Please design the side plate of a swinging arm that holds two leg rollers on a weight bench. Two plates make an arm, with 94 mm between their inner faces, and four round tubes cross both of them. From the pivot axis, all on one line:

- 0 mm: pivot tube, 34 mm in diameter
- 70 mm: tube for the stop bolt, 20 mm
- 115 mm: tube that carries a lifting handle, 45 mm
- 227 mm: roller rod, 25 mm

In sit-ups the legs pull on the rod with 500 N square to the arm, and the stop bolt holds against it. The rollers run right beside the outer faces, so nothing may stand out within 50 mm of the rod's axis. Sweaty gym use, 4,000 plates a year.

The four tubes lie on one line, so a straight strip with round ends is enough: 55 mm wide, its ends centred on the pivot and the rod, 282 mm long overall.

The 45 mm tube sets the width, since its hole leaves just under 5 mm of plate on each side. That is the weakest section. The legs' pull gives 500 × 112 / 2 = 28 Nm per plate there, or about 31 MPa on 890 mm³, without counting the tube welded into the hole. Plain S235 at 4 mm is ample.

Each hole is 0.3 mm larger than its tube. The tubes slide through both plates and hold them in line for welding. The welds then close the joints, and the arm is powder-coated whole. The rod is welded all round on the plates' inner faces only, since a bead outside would stand in the rollers' way.

Laser cutting makes outline and holes in one pass. Near and far plates are the same piece.

The part in OpenSCAD (millimetres):

```openscad
// Arm plate.

$fn = 96;

THIN = 4;
SLIP = 0.3;  // play of a tube in its hole
PIVOT_D = 34;
ARM_L = 227;
ARM_W = 55;
ARM_STOP = 70;
STOP_TUBE = [20, 3.5];
CROSS_AT = 115;
CROSS_TUBE = [45, 2.5];
ROD = [25, 2];

holes = [
    [0, PIVOT_D],
    [ARM_STOP, STOP_TUBE[0]],
    [CROSS_AT, CROSS_TUBE[0]],
    [ARM_L, ROD[0]],
];

linear_extrude(THIN, center = true)
    difference() {
        hull()
            for (x = [0, ARM_L])
                translate([x, 0])
                    circle(d = ARM_W);
        for (h = holes)
            translate([h[0], 0])
                circle(d = h[1] + SLIP);
    }
```
